The pneumatic controls of a hand-guided gripper sit in a box, and this is its fixed rear half. Positions are from the middle of its rear face. It is clamped between a post plate behind and a chassis inside by four M6 bolts on a 50 mm square; the chassis is 356.4 mm wide and 126 mm high and takes all handle forces. The 25 mm handles pass out of the ends 47.5 mm forward. Two M5 screws for a manifold enter at 126 mm to one side, 33.5 and 55.5 mm down, and a G1/8 air inlet 48 mm to the other side, 37.5 mm up. Four 4 mm tubes leave downward 75 mm forward, in a grommet for a 17 mm hole. Valves and fittings reach 62 mm forward. A beam lies 82 mm below and a lug 71.5 mm above. The removable front is screwed to the ends. Wet hall, ten a year.

Since the chassis takes the handle forces, this half is only a skin: 1.5 mm 304 sheet, laser-cut and folded to a U of rear wall and two ends. Ten a year don't justify tooling, and bare stainless needs no paint.

The inside is 357 mm wide, which gives the chassis 0.3 mm a side. At 135 mm high it clears beam and lug, and 95 mm of depth leaves about 30 mm in front of the valves for tube loops.

The tubes leave from a tongue 26 mm wide, folded forward from the rear wall. It keeps the grommet on the fixed half, so the front can come off without undoing these four. Relief cuts beside it let it fold cleanly.

Each handle has a 27 mm hole, so it never bears on the thin sheet. Edges are brushed before folding, because hands pass them. That takes off the burr, but not the points: left square, the four front corners of the ends could scratch a hand beside the handles. They are therefore rounded to 3 mm in the laser cutting.

The model, in build123d:

```python
"""Box base. Rear wall, both ends, and a tongue in the floor. Origin: the middle of the rear face."""

from build123d import *

FEED_HOLE = 17
POST = 20
POST_Y = -90
PLATE_T = 5
BOX_W, BOX_H, BOX_DEEP = 360, 135, 95
SHEET_T, SHEET_R = 1.5, 1.5
END_CORNER_R = 3  # of the ends' free front corners, which hands pass
BRACKET_PITCH = 50
BOX_Y = POST_Y + POST / 2 + PLATE_T
BRACKET_SCREWS = [(sx * BRACKET_PITCH / 2, sz * BRACKET_PITCH / 2) for sx in (-1, 1) for sz in (-1, 1)]
COVER_SCREWS = [(y, sz * (BOX_H / 2 - 13)) for y in (17, 78) for sz in (-1, 1)]  # (y, z) in each end wall
COVER_SCREW_HOLE = 6
TONGUE_W, TONGUE_Y = 26, -BOX_Y  # of the base: it holds the tubes' grommet, and the cover slides off past it
TONGUE_RELIEF = (TONGUE_W + 2 * SHEET_T, 4)
HANDLE_Y = BOX_DEEP / 2
HANDLE_ROOM = 27
INLET = (-48, 37.5)
INLET_HOLE = 10
MANIFOLD = (92.5, -44.5)
MANIFOLD_SCREWS = [(126, MANIFOLD[1] + dz) for dz in (-11, 11)]
CLEARANCE = {3: 3.4, 4: 4.5, 5: 5.5, 6: 6.6, 8: 9}
UP = (Align.CENTER, Align.CENTER, Align.MIN)
X, Y, Z = Vector(1, 0, 0), Vector(0, 1, 0), Vector(0, 0, 1)


def at(origin, z_dir=Z, x_dir=None):
    """The place whose z axis points along z_dir."""
    return Location(Plane(origin, x_dir=x_dir or (Y if abs(Vector(z_dir).X) > 0.9 else X), z_dir=z_dir))


def through_wall(places, y=0):
    """Places (x, z) on a wall that faces +y."""
    return [at((x, y, z), Y) for x, z in places]


def channel(width, depth, thickness=SHEET_T, radius=SHEET_R):
    """A folded U that stands on the x axis, open toward +y."""
    with BuildSketch() as section:
        Rectangle(width, depth, align=(Align.CENTER, Align.MIN))
        fillet(section.vertices().group_by(Axis.Y)[0], radius + thickness)
        with Locations((0, thickness + depth)):
            RectangleRounded(width - 2 * thickness, 2 * depth, radius, mode=Mode.SUBTRACT)
    return section.sketch


with BuildPart() as base:
    with BuildSketch():
        add(channel(BOX_W, BOX_DEEP))
    extrude(amount=BOX_H / 2, both=True)
    fillet(base.edges().filter_by(Axis.X).group_by(Axis.Y)[-1], END_CORNER_R)
    with Locations((0, 0, -BOX_H / 2)):
        Box(TONGUE_RELIEF[0], 2 * SHEET_T, 2 * TONGUE_RELIEF[1], mode=Mode.SUBTRACT)
    with BuildSketch(Plane.YZ.shift_origin((0, 0, -BOX_H / 2))) as fold:
        Polygon((0, 0), (TONGUE_Y, 0), (TONGUE_Y, SHEET_T), (SHEET_T, SHEET_T), (SHEET_T, TONGUE_RELIEF[1]), (0, TONGUE_RELIEF[1]), align=None)
        fillet(fold.vertices().sort_by_distance((SHEET_T, SHEET_T))[0], SHEET_R)
        fillet(fold.vertices().sort_by_distance((0, 0))[0], SHEET_R + SHEET_T)
    extrude(amount=TONGUE_W / 2, both=True)
    with Locations((0, TONGUE_Y, -BOX_H / 2)):
        Cylinder(TONGUE_W / 2, SHEET_T, align=UP)
        Hole(FEED_HOLE / 2)
    for places, d in ((BRACKET_SCREWS, CLEARANCE[6]), (MANIFOLD_SCREWS, CLEARANCE[5]), ([INLET], INLET_HOLE)):
        with Locations(*through_wall(places)):
            Hole(d / 2)
    for places, d in ((COVER_SCREWS, COVER_SCREW_HOLE), ([(HANDLE_Y, 0)], HANDLE_ROOM)):
        with Locations(*[at((0, y, z), X) for y, z in places]):
            Hole(d / 2)

result = base.part
```
